- End stop for a carriage that runs along a beam, one at each end. It carries a bought polyurethane pad, 76 × 36 × 12 mm, glued on.
- Datum: a line of three M8 threads in the beam's face, 25 mm apart across the beam. The face is 15.7 mm thick.
- The pad's free side must stand 22 mm inboard of this line; the beam ends 13 mm outboard.
- Rails to either side leave 172 mm between them.
- The carriage's striker meets the pad from 8 to 38 mm above the beam's face.
- The drive stops the carriage before the pad. In a fault it can push with 4 kN at creeping speed.
- Oily surroundings.
- 160 a year.

With the pad 12 mm thick and its face 22 mm from the screws, the block's inner side must lie 10 mm from them. I make it symmetrical: 20 mm thick, 76 mm long like the pad and 38 mm high, so it backs the whole pad. It is milled from S235 and blackened. Blackening is sealed with oil, on which glue does not hold, so the pad's side is rubbed bright with emery and degreased just before gluing.

The push acts 23 mm up, and the block tips about its edge, 10 mm from the screws: 4,000 × 23 / 10 = 9.2 kN, or 3.1 kN for each of three M8. Their preload is several times that.

The heads are sunk 14 mm. An M8 × 35 screw then has 11 mm of thread in the beam; at the usual 9 mm it would have 6. The 15 mm counterbores leave 2.5 mm of wall on each side. That is enough for a slow push, but this block is no buffer for full speed.

The part in CadQuery (millimetres):

```python
"""Buffer block."""

import cadquery as cq

CLEAR = {3: 3.4, 4: 4.5, 5: 5.5, 6: 6.6, 8: 9, 10: 11, 12: 13.5, 16: 17.5}  # ISO 273 medium
COUNTERBORE = {3: (6.5, 3.5), 4: (8, 4.5), 5: (10, 5.5), 6: (11, 6.5), 8: (15, 9)}  # DIN 974: across, deep

BUFFER = (20, 76, 38)
BUFFER_SCREWS, BUFFER_SCREW_SUNK = (3, 25), 14  # count and pitch along y

result = (
    cq.Workplane("XY")
    .box(*BUFFER, centered=(True, True, False))
    .faces(">Z")
    .workplane(origin=(0, 0, BUFFER[2]))
    .rarray(1, BUFFER_SCREWS[1], 1, BUFFER_SCREWS[0])
    .cboreHole(CLEAR[8], COUNTERBORE[8][0], BUFFER_SCREW_SUNK)
)
```
